When a pallet truck lowers its load, the battery bay's side wall comes down close to the floor, where a foot could be caught. On one side, the part shields the front of that edge, as far as the bumper reaches. Distances are from the drive wheel's axis rearward and from the floor. The moving wall begins at 121 mm; its lower edge travels between 40 and 155 mm high. A fixed skirt ends at 110 mm, flush with the wall. The bumper's 20 mm square tube runs alongside, centred 59.5 mm high, and ends at 200 mm. Between tube and wall there are 6 mm. Supports 3 mm thick stand on the skirt: one from 30 to 80 mm along, behind the tube, the other from 93 to 109 mm along and 105 to 155 mm high. Expect kicks and scrapes indoors. Two per truck make 600 a year.

Only 6 mm is free between bumper tube and moving wall, so the guard has to be a flat sheet. I laser-cut it from 3 mm S235, which leaves 3 mm of running gap to the wall.

It is L-shaped, with a 10 mm step in its lower edge. The tall part runs from 92 to 206 mm behind the axis and covers the joint between skirt and moving wall. It reaches 162 mm high, so it still overlaps the wall by 7 mm at full lift, and no slot opens for a toe there. Its front edge also takes in the upper support.

At the bottom the tall part reaches down to 39.5 mm above the floor, just below the wall's lowest position of 40 mm. If it ended level with the bumper tube, at 49.5 mm, a shoe tip that slips under the guard could still be crushed over the last 9.5 mm.

The low part is a strip 20 mm high that runs forward to 25 mm. It lies behind the bumper tube, matches its height and gives the lower support something to weld to. The rear end passes the tube's end by 6 mm. Corners have radii of 3 and 6 mm, since legs brush past them. The guard is welded to tube and supports and powder-coated with them.

The part in build123d (millimetres):

```python
"""Side guard. Stands between bumper tube and moving wall, and still overlaps the wall at full lift."""

from build123d import *

RIGHT = (1, 0, 0)
BACK = (0, 1, 0)
UP = (0, 0, 1)
SKIRT_Z = (48, 162)
BUMPER_Z = 59.5
BUMPER_END = 200
RAIL = 20
GUARD_T, GUARD_Y = 3, (25, 92)
GUARD_FOOT = 39.5  # the moving wall comes down to 40, so no shoe tip fits under the guard and is crushed
ADD = Mode.ADD
WAYS = {"x": RIGHT, "y": BACK, "z": UP}


def outline(*points):
    """A polygon through (u, v), or (u, v, radius) where the corner is rounded."""
    with BuildSketch() as sketch:
        Polygon(*[p[:2] for p in points], align=None)
        for p in points:
            if len(p) > 2 and p[2]:
                fillet(sketch.vertices().sort_by_distance((*p[:2], 0))[0], p[2])
    return sketch.sketch


def plane(axis, offset):
    """Sketches across x are drawn in (y, z), across y in (x, z), across z in (x, y)."""
    return {"x": Plane.YZ.offset(offset), "y": Plane.XZ.offset(-offset), "z": Plane.XY.offset(offset)}[axis]


def prism(axis, sketch, start, end, mode=ADD):
    """Extrudes a sketch along an axis of the part that is being built."""
    extrude(plane(axis, min(start, end)) * sketch, abs(end - start), dir=WAYS[axis], mode=mode)


low, top, end = BUMPER_Z - RAIL / 2, SKIRT_Z[1], BUMPER_END + 6
with BuildPart() as part:
    prism("x", outline((GUARD_Y[0], low, 3), (GUARD_Y[1], low, 3), (GUARD_Y[1], GUARD_FOOT, 3), (end, GUARD_FOOT, 3), (end, top, 6), (GUARD_Y[1], top, 6), (GUARD_Y[1], low + RAIL, 3), (GUARD_Y[0], low + RAIL, 3)), -GUARD_T / 2, GUARD_T / 2)

result = part.part
```
